A lamp bar crosses a mower between two guard rails, and each end needs a piece that joins bar to rail.

Datum: the centre of the bar's end face, y forward, z up. The bar is steel box tube, 50 mm along y and 40 mm high, with a 2 mm wall; its end is already cut parallel to the rail. The rail is 30 mm round tube, and its near side runs 4 mm outside the bar's end. It isn't level: its axis passes 19 mm above the datum and rises rearward at about 26°.

The rail may pass on a 1 kN push from a branch. Everything is welded, then painted, and stands in the rain. We need 160 a year.

The rail crosses the bar's end at a slant and partly above it, so welding bar straight to rail would leave a short, uneven joint on a 2 mm wall. A flat 4 mm plate fills the gap and gives each its own weld.

It is 68 mm wide and stands out past the bar by about 8 to 9 mm at the sides and below, room for a fillet weld all round. Its top edge slopes from z = 24 in front to z = 44 behind. So the rail's line of contact, which climbs from about z = 2 to 36, stays on the plate over its full width, some 76 mm.

S235 matches both tubes. The plate is laser-cut with 6 mm corner radii and needs no bend. A 6 mm hole at z = −15, below the rail, drains the bar: its lower edge is at z = −18, level with the floor of the bar's hollow. At z = −10 it would end at z = −13, and up to 5 mm of rainwater would stay inside on bare steel.

The model, in build123d:

```python
"""Crossbar cap. The origin is in the middle of the plate's thickness, 2 mm outside the bar's end face; x square to that face, y forward along it, z up."""

import math
from build123d import *

CUT = Mode.SUBTRACT


def outline(points, r=0, mode=Mode.ADD):
    """A polygon in the open sketch. Corners take radius r, or the third number of their point."""
    corners = [Vector(*p[:2]) for p in points]
    radii = [p[2] if len(p) > 2 else r for p in points]
    if sum(a.cross(b).Z for a, b in zip(corners, corners[1:] + corners[:1])) < 0:
        corners, radii = corners[::-1], radii[::-1]
    runs, edges = [], []
    for k, (p, radius) in enumerate(zip(corners, radii)):
        back, on = (corners[k - 1] - p).normalized(), (corners[(k + 1) % len(corners)] - p).normalized()
        half = math.radians(back.get_angle(on)) / 2
        runs.append((p + back * (radius / math.tan(half)), p + (back + on).normalized() * (radius / math.sin(half) - radius), p + on * (radius / math.tan(half))))
    for run, following, radius in zip(runs, runs[1:] + runs[:1], radii):
        edges += [Edge.make_three_point_arc(*run)] if radius else []
        edges += [Edge.make_line(run[2], following[0])] if (run[2] - following[0]).length > 1e-6 else []
    add(Face(Wire(edges)), mode=mode)


def holes(d, points):
    with Locations(*points):
        Circle(d / 2, mode=CUT)


CAP_T = 4

with BuildPart() as part:
    with BuildSketch(Plane.YZ):
        outline([(-34, -28), (34, -28), (34, 24), (-34, 44)], 6)
        holes(6, [(0, -15)])  # drains the bar: level with the floor of its hollow
    extrude(amount=CAP_T / 2, both=True)

result = part.part
```
